Five a year: the ring that holds down the main bearing of a robot's turret.

The bearing is a crossed-roller type, 120 × 180 × 25 mm, with a split outer ring that must be clamped. The datum is the top face of that ring. The aluminium housing's bore is 180 mm, and its rim, 208 mm across, ends 7 mm above the datum with twelve M6 threads on a 194 mm circle.

A shaft neck 138 mm in diameter turns in the middle and needs a lip seal of 138 × 156 × 5.5 mm against rain and hosing. Above, the turning flange's nuts come down to 22 mm over the datum, and screw heads must pass under them. The nuts are 6.8 mm high and go on last: each slides in over the ring, between two screw heads, and under its stud, which ends at the same 22 mm.

The arm can tilt the bearing with 2,390 N m, acting on a roller circle of about 150 mm.

The ring must press on the bearing and never rest on the housing first. Its spigot fits the 180 mm bore and is 7.2 mm long, so a 0.2 mm gap stays under the flange and all the screw force reaches the split ring.

The tilting moment lifts with up to 4 × 2,390 / (12 × 0.15) = 5.3 kN at one screw. An M6 of class 12.9 at 12 N m presses with 6.7 kN even if its thread is rough (12 / (0.3 × 0.006)), so the ring stays clamped.

The screws pull 11 mm outside the line where the spigot presses, which bends the flange. Only 5.8 mm is left for it, so I turn it from 42CrMo4, three times as stiff as aluminium. Its top is 13 mm above the datum, and 6 mm screw heads still pass the nuts by 3 mm. Between the ring and the stud ends 9 mm stay free, enough to slide the 6.8 mm nuts in. The 156 mm bore holds the seal.

The part in build123d (millimetres):

```python
"""Turret retainer. Heights run from the ground under the robot: the top face of the bearing's outer ring, the datum, lies at z = 385."""

import math
from dataclasses import dataclass, field, replace
from build123d import *

CLEARANCE = {3: 3.4, 4: 4.5, 5: 5.5, 6: 6.6, 8: 9, 10: 11}
COUNTERBORE = {3: 6.5, 4: 8, 5: 10, 6: 11, 8: 14, 10: 17.5}
CAP, BUTTON, SUNK, HEX, SET = "ISO4762", "ISO7380", "ISO10642", "ISO4017", "ISO4026"
SCREW_NAMES = {CAP: "Cap screw", BUTTON: "Button screw", SUNK: "Countersunk screw", HEX: "Hexagon bolt", SET: "Set screw"}
WAYS = {"+X": (1, 0, 0), "-X": (-1, 0, 0), "+Y": (0, 1, 0), "-Y": (0, -1, 0), "+Z": (0, 0, 1), "-Z": (0, 0, -1)}
SLIP = 0.04  # off the radius of a spigot or journal that slides in
NIP = 0.2  # the gap under a bearing's retainer, filled with sealant, so that its screws clamp the outer ring
LEAD_IN = 0.5


def polar(radius, angle, about=(0, 0)):
    return about[0] + radius * math.cos(math.radians(angle)), about[1] + radius * math.sin(math.radians(angle))


def ring(radius, count, start=0, about=(0, 0)):
    return [polar(radius, start + 360 * k / count, about) for k in range(count)]


def spot(axis, at, height):
    u, v = at
    return Vector({"X": (height, u, v), "Y": (u, height, v), "Z": (u, v, height)}[axis])


def facing(way, height=0, at=(0, 0), turn=0):
    """A place whose own z looks along way."""
    across = "+Y" if way[1] == "X" else "-X" if way == "+Y" else "+X"
    return Plane(spot(way[1], at, height), x_dir=WAYS[across], z_dir=WAYS[way]).location * Rot(0, 0, turn)


@dataclass
class Screws:
    """A set of like screws: their heads look along way and bear at seat, and they clamp the thickness grip."""
    kind: str
    d: int
    length: int
    way: str
    seat: float
    points: list
    grip: float
    strong: bool = False
    locked: bool = True
    frame: Location = field(default_factory=Location)

    def at(self, place):
        return replace(self, frame=place * self.frame)

    @property
    def places(self):
        return [self.frame * facing(self.way, self.seat, p) for p in self.points]

    @property
    def name(self):
        grade = " 12.9" if self.kind == CAP else " 10.9"
        return f"{SCREW_NAMES[self.kind]} M{self.d}x{self.length}" + grade * self.high_tensile + ", thread lock" * self.locked

    @property
    def high_tensile(self):
        """Such screws are coated with zinc flake; all others are stainless A2-70."""
        return self.strong or self.kind == CAP and self.d >= 8


TURRET_BEARING_Z, TURRET_TOP = (360, 385), 392
TURRET_RETAINER = [(78, 386), (82, 386), (82, TURRET_BEARING_Z[1]), (90 - SLIP, TURRET_BEARING_Z[1], LEAD_IN), (90 - SLIP, TURRET_TOP + NIP), (104, TURRET_TOP + NIP, LEAD_IN),
                   (104, 398, 1), (78, 398, LEAD_IN)]
RETAINER_SCREWS = Screws(CAP, 6, 20, "+Z", 398, ring(97, 12), 6, strong=True)  # at 12 N m each presses 6.7 kN on the ring, which the shoulder's peak lifts with 5.3


def section(profile):
    """Half the section of a turned profile, with its chamfers."""
    points = []
    for before, here, after in zip([profile[-1], *profile], profile, [*profile[1:], profile[0]]):
        p = Vector(here[0], 0, here[1])
        points += [p + (Vector(q[0], 0, q[1]) - p).normalized() * here[2] for q in (before, after)] if len(here) > 2 else [p]
    return Face(Wire.make_polygon(points))


def turned(profile, axis="Z", at=(0, 0), mode=Mode.ADD):
    revolve(facing("+" + axis, 0, at) * section(profile), Axis(spot(axis, at, 0), WAYS["+" + axis]), mode=mode)


def holes(profile, places):
    with Locations(*places):
        add(Solid.revolve(section(profile), 360, Axis.Z), mode=Mode.SUBTRACT)


def cleared(screws, sunk=0):
    """Clearance holes for a set of screws, countersunk for their heads or counterbored sunk deep."""
    r = CLEARANCE[screws.d] / 2
    if screws.kind == SUNK:
        mouth = [(0, 0), (1.12 * screws.d, 0), (r, r - 1.12 * screws.d)]
    elif sunk:
        mouth = [(0, sunk), (COUNTERBORE[screws.d] / 2, sunk), (COUNTERBORE[screws.d] / 2, 0), (r, 0)]
    else:
        mouth = [(0, 0), (r, 0)]
    holes([*mouth, (r, -screws.grip), (0, -screws.grip)], screws.places)


with BuildPart() as retainer:
    turned(TURRET_RETAINER)
    cleared(RETAINER_SCREWS)

result = retainer.part
```
